- Carries one phase or neutral, 32 A for hours, from a car inlet's 6 mm pin to a 2.5 to 6 mm² core in a ferrule. The core is clamped by screws and can be changed.
- Datum: the shoulder of the plastic housing that stops the contact when the pin is pulled out.
- Ahead: bore 10.6 mm, narrowing slightly; the mouth must meet the pin at 23.5 mm, and the pin goes 15 mm in. An O-ring, 8 x 1.5 mm, seals here.
- A steel band, 5 mm wide with a 7.6 mm bore, is centred 4 mm behind the mouth and adds about 4 N at each point of contact.
- Behind: pocket 13 mm wide and 2.3 mm deep, then a sleeve of 10.3 mm bore, ending at 25 mm. Its slot, 4.9 mm wide, gives access from one side.
- Insertion force up to about 15 N; daily use for ten years.
- 120,000 a year.

The terminal needs a solid barrel and the front needs springy fingers. Turning from bar gives both in one piece, and free-cutting brass keeps the cycle short. The steel band makes up for brass being a poor spring. Silver plating serves the contact face.

Two slits, 0.8 mm wide and 15.5 mm long, make four fingers. Only the first 2 mm of the bore, at 5.9 mm, grips the 6 mm pin; behind it the bore opens to 6.2 mm. The band's groove leaves 12.9 mm² of finger, so 32 A gives 2.5 A/mm².

A 12 mm collar, 2 mm thick, holds the contact both ways. The O-ring's groove is 8.2 mm across, which squeezes the ring by about a fifth.

The 4.5 mm wire bore lies 1 mm off the axis, away from the two M4 screws. That gives them 3.75 mm of thread in a 10 mm barrel, where a central bore would leave 2.75 mm.

The part in build123d (millimetres):

```python
"""Power socket."""

import math
from build123d import *

DRAFT = 1
PLAY = 0.15
SEAT_AT = 39


class Large:
    """Sockets for the 6 mm pins of IEC 62196-2 and for cores of 2.5 to 6 mm2 in DIN 46228 ferrules, and their rooms.
    The pin lifts each finger by 0.07, against 3 N of its own and 4 N from the spring"""
    pin, tube, room, pocket = 6, 13.8, 10.6, 13
    throat, relief, drill, fingers, finger_l, slit = 5.9, 6.2, 5.5, 7.9, 15.5, 0.8
    land, ring, groove = 10.2, 8, 8.2
    collar, barrel, end_at, sleeve = 12, 10, 61, 14
    wire, wire_l, wire_off = 4.5, 12, 1
    screw, screw_l, screws = 4, 8, (3.5, 9.5)
    tap_drill, drilled, tapped = 3.3, 7, 7


POWER_AT = 15.5
BORE_AT = 31.3
THROAT_L = 2
RAMP_L = 1
DRILL_PAST = 0.5
SOCKET_COLLAR_T = 2
LAND_L = 5
EDGE = 0.3
GROOVE_W = 2.15
GROOVE_Z = 2.5
SPRING_D = 7.6
SPRING_W = 5
SPRING_BACK = 4


def depth(at):
    return Plane.XY.offset(-at)


def drafted(plane, d, length, draft=DRAFT):
    """A round boss or core pin of diameter d on the plane, narrowing along its length."""
    plane = plane if length > 0 else plane.reverse()
    return Solid.make_cone(d / 2, d / 2 - abs(length) * math.tan(math.radians(draft)), abs(length), plane)


def turned(points):
    """A solid of revolution about z from (diameter, z) points."""
    with BuildPart() as p:
        with BuildSketch(Plane.XZ):
            with BuildLine():
                Polyline([(d / 2, z) for d, z in points], close=True)
            make_face()
        revolve()
    return p.part


def socket_front(size, mouth_at):
    """(diameter, z) from a socket's mouth to its collar, whose front face is z = 0."""
    mouth = SEAT_AT - mouth_at
    return [(size.fingers - 2 * EDGE, mouth), (size.fingers, mouth - 2 * EDGE), (size.fingers, LAND_L + 2),
            (size.land, LAND_L), (size.land, 0), (size.collar, 0)]


def socket_back(size, end_at):
    """(diameter, z) from a socket's wire end to its collar."""
    end = SEAT_AT - end_at
    return [(size.barrel - 2 * EDGE, end), (size.barrel, end + EDGE), (size.barrel, -SOCKET_COLLAR_T), (size.collar, -SOCKET_COLLAR_T)]


def socket_bore(size, mouth_at):
    """(diameter, z) from the mouth inward: only the throat touches the pin."""
    mouth, floor = SEAT_AT - mouth_at, SEAT_AT - BORE_AT
    ramp = RAMP_L if size is Large else 0
    return [(size.throat + 2 * EDGE, mouth), (size.throat, mouth - EDGE), (size.throat, mouth - THROAT_L),
            (size.relief, mouth - THROAT_L - ramp), (size.relief, floor), (size.drill, floor)]


def socket_grooves(size, mouth_at):
    """(diameter, middle, width) of the grooves for the O-ring and the spring."""
    spring = [(SPRING_D, SEAT_AT - mouth_at - SPRING_BACK, SPRING_W + 2 * PLAY)] if size is Large else []
    return [(size.groove, GROOVE_Z, GROOVE_W), *spring]


def drill_point(d):
    return d / 2 / math.tan(math.radians(59))


def drill_hole(d, length):
    return turned([(0, 0), (d, 0), (d, length), (0, length + drill_point(d))])


size = Large
mouth_at = POWER_AT
end_at = Large.end_at

end, drilled = SEAT_AT - end_at, SEAT_AT - BORE_AT - DRILL_PAST
with BuildPart() as p:
    add(turned([(0, end), *socket_back(size, end_at), *socket_front(size, mouth_at)[::-1], *socket_bore(size, mouth_at),
                (size.drill, drilled), (0, drilled - drill_point(size.drill))]))
    for d, z, w in socket_grooves(size, mouth_at):
        with BuildSketch(Plane.XY.offset(z)):
            Circle(size.collar / 2)
            Circle(d / 2, mode=Mode.SUBTRACT)
        extrude(amount=w / 2, both=True, mode=Mode.SUBTRACT)
    # two slits make four fingers
    with BuildSketch(depth(mouth_at + size.finger_l - SEAT_AT)):
        Rectangle(size.collar, size.slit)
        Rectangle(size.slit, size.collar)
    extrude(amount=size.finger_l, mode=Mode.SUBTRACT)
    # the large wire bore lies off the axis, which leaves a long thread for the screws
    with Locations((-size.wire_off, 0, end)):
        add([drill_hole(size.wire, size.wire_l), drafted(Plane.XY, size.wire + 2 * EDGE, 2 * EDGE, 45)], mode=Mode.SUBTRACT)
    # the tap drill and the thread both end above the wire bore's floor, which stays smooth under the core
    with Locations(*[Pos(size.barrel / 2, 0, end + z) * Rot(Y=-90) for z in size.screws]):
        add(drill_hole(size.tap_drill, size.drilled), mode=Mode.SUBTRACT)
        Cylinder(size.screw / 2, 2 * size.tapped, mode=Mode.SUBTRACT)

result = p.part
```
